Where a robot's arm leaves its chest, the opening in the body shell shows the drive and could admit a finger. Design the piece that closes it. Positions are from the shoulder axis.

- Opening at this depth: about 48 mm up, 66 mm down, 40 mm forward and 60 mm back.
- It lies on a steel plate 48 mm high and 66 mm wide, centred on the axis. Four M4 screws pass at 14 mm up and down and 27 mm fore and aft.
- The moving arm's face is 9 mm outside that plate; screw heads are 2.2 mm high.
- The 20 mm shaft goes in last, with a cross pin fitted that sweeps a 36.5 mm circle.
- A finger may press any edge with 30 N.
- It shows, beside white ABS shells.
- Left and right shoulders mirror each other. 200 a year in all.

Everything here is flat, so a routed 3 mm ABS sheet is enough, in the shells' own plastic and colour. A laser would brown and melt the white edge, and ABS gives off toxic fumes under it. With the screw heads it takes 5.2 of the 9 mm and leaves 3.8 to the arm.

The opening isn't centred on the shaft. The outline is an oval 104 mm high and 88 mm wide, moved 8 mm down and 10 mm back to suit. Above, below, ahead and behind, the gaps left are about 4 to 6 mm, too narrow for a finger.

The middle hole is 39 mm, far more than the 20 mm shaft needs, because the shaft's cross pin must pass through it at assembly.

The longest overhang past the steel plate is 36 mm, at the bottom. There 30 N bends a strip some 60 mm wide to about 12 MPa, well within ABS. The piece has no front or back, so turned over it fits the other shoulder.

The model, in CadQuery:

```python
"""Shoulder cover. Closes the armhole against fingers. Drawn for the left shoulder, from its axis: x down, y to the rear, z outward from the steel plate. Turned over on the right."""

import cadquery as cq

CLEAR = {2.5: 2.9, 3: 3.4, 4: 4.5, 5: 5.5, 6: 6.6, 8: 8.5}  # clearance holes
BLOCK_SCREWS = (28, 54)
COVER_T, COVER_OVAL, COVER_SHIFT = 3, (104, 88), (8, 10)  # fills the armhole

cover = (
    cq.Workplane("XY")
    .center(*COVER_SHIFT)
    .slot2D(*COVER_OVAL)
    .extrude(COVER_T)
    .faces(">Z")
    .workplane(origin=(0, 0, 0))
    .hole(39)
    .rarray(*BLOCK_SCREWS, 2, 2)
    .hole(CLEAR[4])
)

result = cover
```
